- Lets a graduated dial be clamped on a handwheel's hub, and freed for zeroing, again and again without damage to the hub.
- The hub is aluminium, 37.96 mm in diameter.
- The part lies in the dial's radial M6 tapped hole, whose core diameter is 5.0 mm, directly on the hub.
- A 4 mm steel ball presses on its outer side, pushed by an M6 × 20 set screw. The screw must end below the dial's rim, 47 mm from the axis, so ball and screw leave 4 mm for this part.
- Clamping force: up to about 500 N, by a small hexagon key.
- It goes in through the threaded hole.
- One is used in each product: 300 a year.

The ball alone would press a pit into the aluminium, and the dial would then slip back into that pit at each new setting. A small brass disc between them spreads the force.

At 4.8 mm in diameter it drops through the thread's 5.0 mm core with 0.2 mm to spare, yet cannot tip over, because it is 3 mm thick. That thickness also leaves the screw 1 mm below the dial's rim.

Its inner face is flat while the hub is round, so they touch along a narrow strip. Brass bar for turning is no softer than the hub's 6061-T6, so it does not bed in to its full face, where 500 N would be only 500 / 18 = 28 MPa. By Hertz's formula for a cylinder on a flat, the strip is 0.47 mm wide and 4.8 mm long. Spread evenly along it, 500 N gives a peak of 4 / π × 500 / (0.47 × 4.8) = 280 MPa. In such a contact the aluminium, with a yield strength of at least 240 MPa, starts to yield at about 1.67 × 240 = 400 MPa, so the hub keeps its surface.

It is turned and parted off from brass bar. One edge has a 0.3 mm chamfer.

The model, in CadQuery:

```python
"""Dial pad. It keeps the dial's ball off the handwheel's hub."""

import cadquery as cq

DIAL_PAD = (4.8, 3)

pad = (
    cq.Workplane("XY")
    .circle(DIAL_PAD[0] / 2)
    .extrude(DIAL_PAD[1])
    .faces(">Z")
    .edges()
    .chamfer(0.3)
)

result = pad
```
